On top of a lifting column, this part carries a slewing ring on which a long boom turns. Below it is a steel head plate 222 mm square, centred on the swing axis and tapped M8 at six points, every 60 degrees on an 88 mm radius, two of them straight out to the sides. The ring's fixed race, 150 to 200 mm in diameter, sits on top and is held by the same screws. Its seat must be 30 to 40 mm above the head plate, so that a latch on the plate meets its keeper on the boom. A disc 92 mm across with screw heads stands 20 mm high in the middle of the plate. Behind the axis, two stop blocks rise past the part, their nearest corners 106 mm from the axis. The boom brings 700 Nm and 500 N. Staff lift this part with the column. It is used indoors, and 150 are needed yearly.

Since people lift it, weight counts. In aluminium 6061 the part weighs about 3.4 kg; in steel it would be almost 10. I mill it from 38.1 mm plate, which falls within the allowed height, and paint it.

The moment puts about 700 / (3 × 0.088) = 2650 N on the most loaded screw. The solid ring of metal under the race passes the matching pressure straight down to the head plate. The six holes are plain 9 mm clearance holes, as the threads are below.

The 100 mm bore clears the central disc by 4 mm all round. At the back the outline is an arc of 103 mm radius, which supports the whole race and misses the stop blocks by 3 mm. At the front it follows the square head plate.

The model, in CadQuery:

```python
"""Riser. The origin is on the swing axis, in the top face that carries the race; the head plate is at z = -RISER_T, and the front faces -Y."""

import cadquery as cq

CLEAR = {3: 3.4, 4: 4.5, 5: 5.5, 6: 6.6, 8: 9, 10: 11}

HEAD = 222
RISER_T = 38.1
RING_R = 100
RING_BORE = 50

ring = cq.Workplane("XY").circle(RING_R + 3).extrude(-RISER_T)

riser = (
    cq.Workplane("XY", origin=(0, -HEAD / 4, 0))
    .rect(HEAD, HEAD / 2)
    .extrude(-RISER_T)
    .edges("|Z")
    .fillet(4)
    .union(ring)
    .faces(">Z")
    .workplane(origin=(0, 0, 0))
    .hole(2 * RING_BORE)
    .faces(">Z")
    .workplane(origin=(0, 0, 0))
    .polarArray(88, 0, 360, 6)
    .hole(CLEAR[8])
)

result = riser
```
